- Fixed post in the lower hinge of a self-closing refrigerator door. The door turns round it, and a sprung cam in the door rides on a cross pin through it.
- Heights are from the top of the lower bracket.
- Bracket: 6 mm steel with a 10.3 mm square hole. The post must neither turn nor lift, yet come out for service.
- Door bush: bore 14.2 mm at its narrowest, up to 22 mm. Cam bore 14.5 mm.
- Cross pin: hardened dowel 6 x 24 mm, axis at 38 mm, running front to back. Two sides of the bracket's square hole run the same way.
- Spring: 16 mm inside, from 87 to 197 mm with the door shut. The post holds its upper end. It is 140 mm long when put on.
- Room: a 26 mm square tube, up to 244 mm.
- Spring force: 610 N shut; 14.5 mm further at 20.4 N/mm makes 906 N. The cam's lead of 48 mm turns that into 906 x 48 / 2π = 6,900 N mm without friction. Pushing the door open adds friction on the pin: at a mean radius of 9.5 mm the ramp's slope is 0.804, and with 0.15 for greased steel the torque is 906 x 9.5 x (0.804 + 0.15) / (1 - 0.15 x 0.804) = 9,300 N mm.
- 219,000 openings; 1,500 posts a year.

Almost everything here lies round one axis, so I turn it from 14 mm bar in free-cutting steel and zinc-plate it. The cam's heavy contact falls on the hardened pin, so the post itself can stay soft.

- **Journal:** 14 mm in diameter and 197 mm long. It runs in the bush and guides cam and spring.
- **Foot:** a 10 mm square milled within the bar's diameter. The torque with friction gives 9,300 / (0.208 x 10³) = 45 MPa. It is 5.5 mm high in a 6 mm bracket, so the nut below clamps the bracket and not the square.
- **Lower thread:** M8, reaching 14 mm below the square.
- **Upper thread:** M8, 36 mm long. The free spring ends at 227 mm and its 2 mm washer at 229 mm. The thread reaches 233 mm, so a nut can start by hand and then draw the spring down to the shoulder. The pull is 906 / 36.6 = 25 MPa.
- **Cross hole:** 5.97 mm, which grips the 6 mm pin.

The part in OpenSCAD (millimetres):

```openscad
// Closer spindle.

$fn = 96;

PLATE = 6;
PIVOT_D = 14;
SQUARE = 10;
TAIL = 14;
CROSS_Z = 38;  // cross pin above the lower bracket
CROSS_D = 6;
CROSS_HOLE = 5.97;
CAM_H = 58;
CAM_LIFT = 12.5;
CUSHION = 2;
CAM_Z = CROSS_Z + CROSS_D / 2 - CAM_LIFT - CUSHION;
SHIM = 2.5;
SPRING_L = 110;
SPRING_Z = CAM_Z + CAM_H + SHIM;
SPRING_TAIL = 36;  // the nut starts on the tail while the spring is free
SPINDLE_L = SPRING_Z + SPRING_L;
eps = 0.01;

// A round bar from z = bottom to z = top, with both ends chamfered.
module rod(r, bottom, top, c = 1) {
    rotate_extrude()
        polygon([
            [0, bottom], [r - c, bottom], [r, bottom + c],
            [r, top - c], [r - c, top], [0, top]
        ]);
}

// A journal on z = 0, with a square foot and an M8 tail that pass the bracket.
module pivot(length, shank = 0) {
    foot = PLATE - 0.5;

    difference() {
        translate([0, 0, -foot])
            cylinder(d = PIVOT_D, h = foot + length);
        // flats of the square foot
        translate([0, 0, -foot - eps])
            linear_extrude(foot + eps)
                difference() {
                    square(PIVOT_D + 2, center = true);
                    square(SQUARE, center = true);
                }
    }
    rod(4, -foot - TAIL, length + shank);
}

difference() {
    pivot(SPINDLE_L, SPRING_TAIL);
    translate([0, 0, CROSS_Z])
        rotate([90, 0, 0])
            cylinder(d = CROSS_HOLE, h = PIVOT_D + 2, center = true);
}
```
